An 88 × 50 × 1.6 mm circuit board at 24 V has to be carried on a 2 mm steel plate inside a ceiling fan, insulated from the plate and held by four M3 × 10 screws that pass through the board, on a 79 × 41 mm pattern, into threads in the plate. Measured from the board's centre, a hot chip sits at 22 mm along and 3 mm across, and a soft pad, 20 × 20 mm and 5 mm thick when free, must be pressed between board and plate there; the plate ends 3 mm beyond one long side of the board. The air round it is warm and dry, the material must not feed a fire, and 30,000 are needed a year.

Insulation and a fixed height are the job, so a moulded tray in flame-retardant ABS does both in one piece.

Four hollow posts hold the board 4.4 mm above the plate. That squeezes the 5 mm pad by 0.6 mm, and leaves 4 mm of each screw to pass through the 2 mm plate. The posts' holes clear an M3 screw, so the screws clamp board and tray together.

A 22 × 22 mm window in the floor lets the pad touch the steel directly, with 1 mm to spare on each side.

The inside is 89 × 51 mm, which gives the board 0.5 mm all round. Walls and floor are 1.6 mm thick, and the wall ends 2.3 mm beyond the board, inside the plate's edge. The rim is 10 mm high and so stands 4 mm above the board's upper face. All upright faces have 1° of draft to leave the mould.

The model, in OpenSCAD:

```openscad
// Board tray.

$fn = 96;

CLEAR = 3.4; // M3
DRAFT = 1;
BOARD = [88, 50];
BOARD_HOLES = [79, 41];
TRAY_WALL = 1.6;
TRAY_H = 10;
STANDOFF = 4.4;
BRIDGE_AT = [22, 3];
GAP_PAD = 20;

STANDOFF_R = 3.4; // at the top
CAVITY_R = 3;
FILLET = 0.6;
eps = 0.01;

function lean(height, angle = DRAFT) = height * tan(angle);

// Fillet between the floor and a drafted wall, from floor to wall:
// [distance past the foot of the wall, height above the floor]
function floor_fillet(r, steps = 16) = [
    for (i = [0 : steps])
        let (a = -90 + (90 - DRAFT) * i / steps)
        [r * cos(a) - r * tan(45 - DRAFT / 2), r + r * sin(a)]
];

module at_corners(size) {
    for (x = [-1, 1], y = [-1, 1])
        translate([x * size[0] / 2, y * size[1] / 2, 0])
            children();
}

// Rounded block that widens upwards; size and radius apply at z = 0
module rounded(size, radius, z0, z1) {
    hull()
        at_corners([size[0] - 2 * radius, size[1] - 2 * radius])
            translate([0, 0, z0])
                cylinder(h = z1 - z0, r1 = radius + lean(z0), r2 = radius + lean(z1));
}

module cavity() {
    translate([0, 0, TRAY_WALL])
        hull()
            at_corners([BOARD[0] + 1 - 2 * CAVITY_R, BOARD[1] + 1 - 2 * CAVITY_R])
                rotate_extrude()
                    polygon(concat(
                        [[0, 0]],
                        [for (p = floor_fillet(FILLET)) [CAVITY_R + p[0], p[1]]],
                        [[CAVITY_R + lean(TRAY_H), TRAY_H], [0, TRAY_H]]
                    ));
}

module standoff() {
    foot = STANDOFF_R + lean(STANDOFF - TRAY_WALL);
    fillet = [for (p = floor_fillet(FILLET)) [foot - p[0], TRAY_WALL + p[1]]];
    rotate_extrude()
        polygon(concat(
            [[0, 0], [fillet[0][0], 0]],
            fillet,
            [[STANDOFF_R, STANDOFF], [0, STANDOFF]]
        ));
}

module hole() {
    translate([0, 0, -eps])
        cylinder(
            h = STANDOFF + 2 * eps,
            r1 = CLEAR / 2 - lean(eps),
            r2 = CLEAR / 2 + lean(STANDOFF + eps)
        );
}

module bridge() {
    translate([BRIDGE_AT[0], BRIDGE_AT[1], 0])
        rounded([GAP_PAD + 2, GAP_PAD + 2], 1, -eps, STANDOFF);
}

difference() {
    union() {
        difference() {
            rounded(
                [BOARD[0] + 1 + 2 * TRAY_WALL, BOARD[1] + 1 + 2 * TRAY_WALL],
                CAVITY_R + TRAY_WALL, 0, TRAY_H
            );
            cavity();
        }
        at_corners(BOARD_HOLES) standoff();
    }
    at_corners(BOARD_HOLES) hole();
    bridge();
}
```
